- Seals the rear edge of a shuttle's plastic cover against its steel rim, to keep out dust and drips. No pressure, no immersion.
- Datum: x from the centre, y from mid-length.
- The rim is flat from y −530 to y −497. The cover's edge lies at y −524.
- Clear width between the neighbouring beam flanges: x ±304. The cover's underside is flat out to x ±292; past that it rises by 5 mm, to pass over the flanges, which stand 5 mm above the rim.
- Three M5 screws at y −512, x 0 and ±252. Round each lies a steel washer, 10 mm across and 1 mm thick, that sets the gap.
- The cover comes off for service and must seal again.
- One per machine, 400 a year.

With the gap fixed at 1 mm by the washers, the foam only has to be thicker than that. At 1.5 mm it is squeezed by a third, and the washers stop the screws from crushing it further, so it can seal again after the cover has been off.

The strip is 584 mm long, as far as the cover's underside is flat. It is 23 mm wide, from y −523 to y −500, so it stays 1 mm inside the cover's edge and 3 mm inside the rim's.

The strip alone doesn't close the corners. Between each end and the beam's flange it leaves 12 mm open, up to 6 mm high where the cover steps up, and dust and drips can get in. So a wedge of the same foam fills each corner: 12 mm wide, 25 mm long (y −523 to −498), and rising from 1.5 mm at the strip to 9 mm at the flange, which is half as high again as the gap at both ends.

A wedge that stopped at the flange would still leave a 1 mm slot, because the seal that runs along the flange only begins at x ±305. So a tongue, 1.5 mm thick, runs on over the flange to x ±314 and butts against that seal's end at y −498.

The holes are 10.4 mm and drop over the washers. At least 5.8 mm of foam remains on either side of each, so the seal isn't broken there. The strip is cut flat from self-adhesive foam, and the wedges in profile from a 25 mm slab, with double-sided tape underneath. All three are stuck down end to end, the strip to the rim and the wedges to the rim and the flanges, which keeps them in place when the cover is lifted.

CAD program (OpenSCAD, mm):

```openscad
// Rear gasket.

$fn = 96;

RIM_Y = 497;
FOAM_T = 1.5;
COVER_Y = 524;
BAND_X = 296;
FLANGE_X = 304;  // a beam flange's inner edge
FLANGE_H = 5;  // its height over the rim
SIDE_SEAL_Y = 498;  // where the seal on a flange ends
WEDGE_H = 9;
TONGUE_L = 10;
STOP_WASHER_D = 10;  // ISO 7089
eps = 0.01;

screws = [for (x = [-252, 0, 252]) [x, -512]];

// A corner wedge, from the strip's end to the flange, with its tongue over the flange
wedge = [
    [BAND_X - 4, 0],
    [FLANGE_X, 0],
    [FLANGE_X, FLANGE_H],
    [FLANGE_X + TONGUE_L, FLANGE_H],
    [FLANGE_X + TONGUE_L, FLANGE_H + FOAM_T],
    [FLANGE_X, FLANGE_H + FOAM_T],
    [FLANGE_X, WEDGE_H],
    [BAND_X - 4, FOAM_T]
];

// The strip runs eps into the wedges at both ends
module strip() {
    length = 2 * (BAND_X - 4 + eps);
    translate([-length / 2, 1 - COVER_Y, 0])
        cube([length, COVER_Y - RIM_Y - 4, FOAM_T]);
}

module corner_wedge() {
    translate([0, -SIDE_SEAL_Y, 0])
        rotate([90, 0, 0])
            linear_extrude(COVER_Y - 1 - SIDE_SEAL_Y)
                polygon(wedge);
}

difference() {
    union() {
        strip();
        // the wedges are stuck down against the strip's ends, and drawn in one with it
        corner_wedge();
        mirror([1, 0, 0]) corner_wedge();
    }
    for (p = screws)
        translate([p[0], p[1], -eps])
            cylinder(d = STOP_WASHER_D + 0.4, h = FOAM_T + 2 * eps);
}
```
